In our heating circulator, water that has left the impeller tries to leak back round its eye. At shut-off the pressure behind that leak is about 0.086 N/mm². Please design the fixed ring that limits it.

The ring sits in a machined bore in the cast-iron casing, 37 mm in diameter and 7.5 mm deep, open toward the impeller. A 31 mm inlet passage meets the floor of that bore, and the impeller's eye is also 31 mm inside.

Measured from the seat's floor, the rim of the eye starts at 2.5 mm. From 4.1 mm to the mouth of the seat its outside is 34.4 to 34.6 mm in diameter. It turns at up to 3,150 rpm in bearings with 0.04 mm play, and must never rub.

The ring lives in loop water at 2 to 110 °C and must stay put without attention for the pump's life. We build 100,000 pumps a year, with one ring in each.

The ring has to hold a small, lasting gap round a spinning rim. It is a shallow cup of 1 mm stainless 304, made in one draw with its bottom pierced. Stainless stays smooth in hot water, so the gap does not grow with rust.

The inside is 35.2 mm, which leaves 0.3 to 0.4 mm a side round the eye. That is well above the 0.04 mm bearing play, so the rim runs free.

The outside is ground to 37.06 mm, a 0.06 mm press fit in the casing. Heat helps the grip: from 20 to 110 °C stainless outgrows iron by about 37 × 90 × 6 × 10⁻⁶ = 0.02 mm.

The cup's bottom rests on the seat's floor and fixes the ring's depth. Its 31 mm hole matches the passage and the eye, so the inflow meets no step. It stands 1.5 mm clear of the eye's front. The cup is 7.5 mm long and ends flush with the seat.

The part in build123d (millimetres):

```python
"""Neck ring."""

from build123d import *

EYE_D = 31
NECK_D = 37
NECK_L = 7.5
GRIP = 0.03
SIZING = 0.1
NECK_T = 1
BASE = (Align.CENTER, Align.CENTER, Align.MIN)
NECK = [(EYE_D / 2, NECK_T), (NECK_D / 2 + SIZING - NECK_T, NECK_T, 2), (NECK_D / 2 + SIZING - NECK_T, NECK_L)]


def drawn(points, thickness):
    """Sheet that follows a line of (r, z) round the z axis."""
    with BuildPart() as part:
        with BuildSketch(Plane.XZ):
            with BuildLine():
                FilletPolyline(*[p[:2] for p in points], radius=[p[2] for p in points[1:-1]])
                offset(amount=thickness, side=Side.RIGHT)
            make_face()
        revolve(axis=Axis.Z)
    return part.part


with BuildPart() as neck:
    add(drawn(NECK, NECK_T))
    Cylinder(NECK_D / 2 + GRIP, NECK_L, align=BASE, mode=Mode.INTERSECT)

result = neck.part
```
